This is the link between the roll and pitch joints of a collaborative arm, 50 a year. The two axes cross at the origin: roll along x, pitch along y.

- **Roll end:** it slips over a hub 83.88 mm across, from x = 184 to 208. Six M4 threads point outward from the hub at x = 196, equally spaced, the first toward +y. A rubber band 24.5 wide and 3.5 thick will hide the screws.
- **Pitch end:** a joint module slides in from +y. Its 82 mm flange seats at y = 71, with eight M3 screws equally spaced on a 74 mm circle and a 3 mm dowel on the same circle, toward +z and midway between two screws. Its 66 mm barrel and electronics reach in to y = 9. The next link turns at y = 91, on a sliding seal 100 to 107 across.

Leads lie coiled behind the module and must be reachable; a separate cover will close that side. Expect 100 Nm of bending and 54 Nm of torsion at the hub. People touch the arm.

A smooth elbow that houses a module and leads needs a hollow, curved shape. At 50 a year I sand cast it in A356 on one core, then mill the joints and paint the outside. Milling it from solid would leave most of the block as chips.

The body is 100 to 108 mm across with 4.5 mm walls. At the roll end a neck 94 mm across, bored to 84, takes the hub. Around its full ring, 100 Nm gives about 3.4 MPa, so strength doesn't decide there. The six screws are countersunk in the neck, which is stepped down so that the band lies nearly flush.

At the pitch end the stub is 99 mm wide inside. An 84 mm recess, 2.5 mm deep, forms the seat at y = 71, and a 66 mm bore centres the barrel. The stub ends at y = 90, which leaves 1 mm for the seal.

Opposite the module the casting is open. Its window is 70 mm wide and narrows toward the roll end, 94 mm long in all. Rim, window and two catch ledges are milled, so the cover's fit doesn't depend on the casting.

The model, in CadQuery:

```python
"""Forearm."""

import math
import cadquery as cq

CLEAR = {2: 2.4, 2.5: 2.9, 3: 3.4, 4: 4.5, 5: 5.5, 6: 6.6, 8: 9, 10: 11}
DRAFT = math.tan(math.radians(1.5))
FORE_LENGTH = 360

# the joint module of size 17; z runs inward from its output face
M = 3
OUTSIDE = 82
MOUNT_CIRCLE = 74
SEAT_Z = 36
BARREL = 66
PIN_D = 3

LINK_WALL = 4.5
RIM = 4
CAST_STOCK = 2
LEDGE, LEDGE_PAD, LEDGE_CUT, WINDOW_DEPTH = 9, 20, (25, 5, 2), 16  # a catch's ledge under the seam; the disc cutter's diameter, width and bite
FORE_BEND = (54, 90, 52, 52, 14, 53)  # the stub's radius and length, the tube's two flanks, the radii inside and outside the bend
FORE_TUBE = (184, 0, 50)
FORE_SEAM = [(-65, -11), (0, -27), (120, -58)]  # the cover's seam
FORE_WINDOW = ((0, 35), (45, 14))  # the opening as (x, radius) of two circles
NECK_D = 94
HUB_D = 84
HUB_LENGTH = 24
HUB_SCREWS = 6
J4_X = 152
J5_Y = 107
J4_ON_FORE = cq.Plane((FORE_LENGTH - J4_X, 0, 0), (0, 1, 0), (1, 0, 0))
J5_IN_FORE = cq.Plane((0, J5_Y, 0), (1, 0, 0), (0, -1, 0))
UNIT_CIRCLE = cq.Wire.assembleEdges(
    [cq.Edge.makeCircle(1, cq.Vector(0, 0, 0), cq.Vector(0, 0, 1), a, a + 90) for a in (0, 90, 180, 270)]
)


def turned(on, *corners):
    """A profile of (diameter, z), revolved about the z of a plane."""
    return (
        cq.Workplane(cq.Plane(on.origin, on.xDir, on.yDir * -1))
        .polyline([(d / 2, z) for d, z in corners])
        .close()
        .revolve(360, (0, 0), (0, 1))
    )


def bend_runs(bend):
    """Ribs (inner point, outer point, half height) down the stub, then fanned round the crotch into the tube."""
    stub, seam, inner, outer, crotch, corner = bend
    pivot, centre, ribs = cq.Vector(stub + crotch, inner + crotch), cq.Vector(corner - stub, corner - outer), []
    for k in range(17):
        turn = math.radians(90 * k / 16)
        ray = cq.Vector(-math.cos(turn), -math.sin(turn))
        far = min((pivot.x + stub) / max(-ray.x, 1e-9), (pivot.y + outer) / max(-ray.y, 1e-9))
        tip = pivot + ray * far
        if tip.x < centre.x and tip.y < centre.y:
            along = (centre - pivot).dot(ray)
            far = along + math.sqrt(corner**2 - (centre - pivot).Length ** 2 + along**2)
        t = max(k - 8, 0) / 8
        high = stub + ((inner + outer) / 2 - stub) * t * t * (2.5 - 1.5 * t)
        ribs.append((pivot + ray * crotch, pivot + ray * far, high))
    return [[(cq.Vector(stub, seam), cq.Vector(-stub, seam), stub), ribs[0]], ribs]


def link_runs(bend, tube):
    runs = bend_runs(bend)
    x, y, r = tube
    runs.append([runs[-1][-1], (cq.Vector(x, y + r), cq.Vector(x, y - r), r)])
    return runs


def skin(wall=0):
    """The link's smooth body, lofted through an ellipse on each rib; with a wall, the room inside."""

    def ellipse(inner, outer, high):
        middle = (inner + outer) * 0.5
        u = inner - middle - (inner - middle).normalized() * wall
        v = cq.Vector(0, 0, high - wall)
        w = u.cross(v).normalized()
        rows = zip(u.toTuple(), v.toTuple(), w.toTuple(), middle.toTuple())
        return UNIT_CIRCLE.transformGeometry(cq.Matrix([list(row) for row in rows]))

    runs = link_runs(FORE_BEND, FORE_TUBE)
    faces = [cq.Face.makeFromWires(ellipse(*rib)) for rib in (runs[0][0], runs[-1][-1])]
    for run in runs:
        loft = cq.Solid.makeLoft([ellipse(*rib) for rib in run])
        faces += [face for face in loft.Faces() if face.geomType() != "PLANE"]
    return cq.Workplane(obj=cq.Solid.makeSolid(cq.Shell.makeShell(faces)))


def cover_side(depth=0, reach=90):
    """All that lies on the cover's side of its seam, sunk into the link by depth; the seam's face has draft to both sides of the parting."""
    points = [cq.Vector(*p) for p in FORE_SEAM]
    seam = cq.Edge.makeSpline(points)
    along = [0.0]
    for a, b in zip(points, points[1:]):
        along.append(along[-1] + (b - a).Length)
    inward = [cq.Vector(0, 0, 1).cross(seam.tangentAt(t, mode="parameter")) for t in along]

    def section(z):
        line = [p + n * (depth + abs(z) * DRAFT) + cq.Vector(0, 0, z) for p, n in zip(points, inward)]
        back = [
            line[-1],
            cq.Vector(line[-1].x, -2 * reach, z),
            cq.Vector(line[0].x - 40, -2 * reach, z),
            line[0] - cq.Vector(40, 0, 0),
            line[0],
        ]
        return cq.Wire.assembleEdges(
            [cq.Edge.makeSpline(line)] + [cq.Edge.makeLine(a, b) for a, b in zip(back, back[1:])]
        )

    return cq.Workplane(obj=cq.Solid.makeLoft([section(z) for z in (-reach, 0, reach)], True))


def window(inset=0, levels=(-120, 60)):
    """The opening under a cover, as a prism along the way that the cover goes on."""
    (x0, r0), (x1, r1) = ((x, r - inset) for x, r in FORE_WINDOW)
    cos = (r0 - r1) / (x1 - x0)
    sin = math.sqrt(1 - cos**2)
    return (
        cq.Workplane("XZ", origin=(0, levels[1], 0))
        .moveTo(x0 + r0 * cos, r0 * sin)
        .threePointArc((x0 - r0, 0), (x0 + r0 * cos, -r0 * sin))
        .lineTo(x1 + r1 * cos, -r1 * sin)
        .threePointArc((x1 + r1, 0), (x1 + r1 * cos, r1 * sin))
        .close()
        .extrude(levels[1] - levels[0])
    )


# a cover's barbs catch on both sides of the window
ledge_y = FORE_SEAM[1][1] + LEDGE
wall_r = FORE_WINDOW[0][1]

# What the core leaves hollow: the inside, less a rim under the cover, a pad for each catch and a seat ring for the module
room = skin(LINK_WALL).cut(cover_side(RIM))
for side in (1, -1):
    pad = cq.Workplane("XY", origin=(0, ledge_y + CAST_STOCK / 2 - LEDGE, side * 0.95 * wall_r)).box(
        LEDGE_PAD, 2 * LEDGE + CAST_STOCK, 0.9 * wall_r
    )
    room = room.cut(pad)
room = room.union(window(CAST_STOCK).intersect(cover_side(WINDOW_DEPTH)))

bore, front, back = BARREL - 2 * CAST_STOCK, SEAT_Z - CAST_STOCK - 0.5, SEAT_Z + 2 * M + 2
seat = (
    turned(J5_IN_FORE, (bore, front), (OUTSIDE + 22, front), (OUTSIDE + 22, back + 7), (OUTSIDE - 1, back), (bore, back))
    .edges(cq.selectors.RadiusNthSelector(1))
    .fillet(6)
)
room = room.cut(seat)

bore = HUB_D - 2 * CAST_STOCK
room = room.cut(
    turned(
        J4_ON_FORE,
        (0, 0),
        (NECK_D + 4, 0),
        (NECK_D + 4, -HUB_LENGTH - 18),
        (bore - 2, -HUB_LENGTH - 3),
        (0, -HUB_LENGTH - 3),
    )
).union(cq.Workplane(J4_ON_FORE).circle(bore / 2).extrude(-HUB_LENGTH - 10))

forearm = (
    skin()
    .cut(cover_side())
    .union(cq.Workplane(J4_ON_FORE).circle(NECK_D / 2).extrude(-HUB_LENGTH - 1))
    .cut(room)
)

# Rims, windows and ledges are milled, so that a cover's fit doesn't depend on the casting.
cutter, width, bite = LEDGE_CUT
forearm = forearm.cut(window().intersect(cover_side(WINDOW_DEPTH))).cut(
    cq.Workplane("XZ", origin=(0, ledge_y, 0))
    .pushPoints([(0, side * (wall_r + bite - cutter / 2)) for side in (1, -1)])
    .circle(cutter / 2)
    .extrude(-width)
)

end = SEAT_Z + 2 * M + 3
forearm = (
    forearm.cut(
        turned(
            J5_IN_FORE,
            (0, -5),
            (OUTSIDE + 2, -5),
            (OUTSIDE + 2, SEAT_Z),
            (BARREL + 1.2, SEAT_Z),
            (BARREL, SEAT_Z + 0.6),
            (BARREL, end),
            (0, end),
        )
    )
    .cut(
        cq.Workplane(J5_IN_FORE)
        .workplane(offset=SEAT_Z)
        .polarArray(MOUNT_CIRCLE / 2, 22.5, 360, 8)
        .circle(M / 2)
        .extrude(2 * M + 2.2)
    )
    .cut(
        cq.Workplane(J5_IN_FORE)
        .workplane(offset=SEAT_Z)
        .pushPoints([(0, MOUNT_CIRCLE / 2)])
        .circle((PIN_D + 0.1) / 2)
        .extrude(2 * M + 2)
    )
)

forearm = forearm.cut(
    turned(J4_ON_FORE, (0, 0), (HUB_D + 1.2, 0), (HUB_D, -0.6), (HUB_D, -HUB_LENGTH), (0, -HUB_LENGTH))
)

# under the seam band, for ISO 10642 heads
head_r, clear_r = 1.12 * 4, CLEAR[4] / 2
screw = (
    cq.Workplane("XY", origin=(FORE_LENGTH - J4_X - HUB_LENGTH / 2, 0, 0))
    .polyline(
        [
            (0, NECK_D / 2),
            (head_r, NECK_D / 2),
            (clear_r, NECK_D / 2 - head_r + clear_r),
            (clear_r, NECK_D / 2 - 8),
            (0, NECK_D / 2 - 8),
        ]
    )
    .close()
    .revolve(360, (0, 0), (0, 1))
)
for k in range(HUB_SCREWS):
    forearm = forearm.cut(screw.rotate((0, 0, 0), (1, 0, 0), 360 * k / HUB_SCREWS))

result = forearm
```
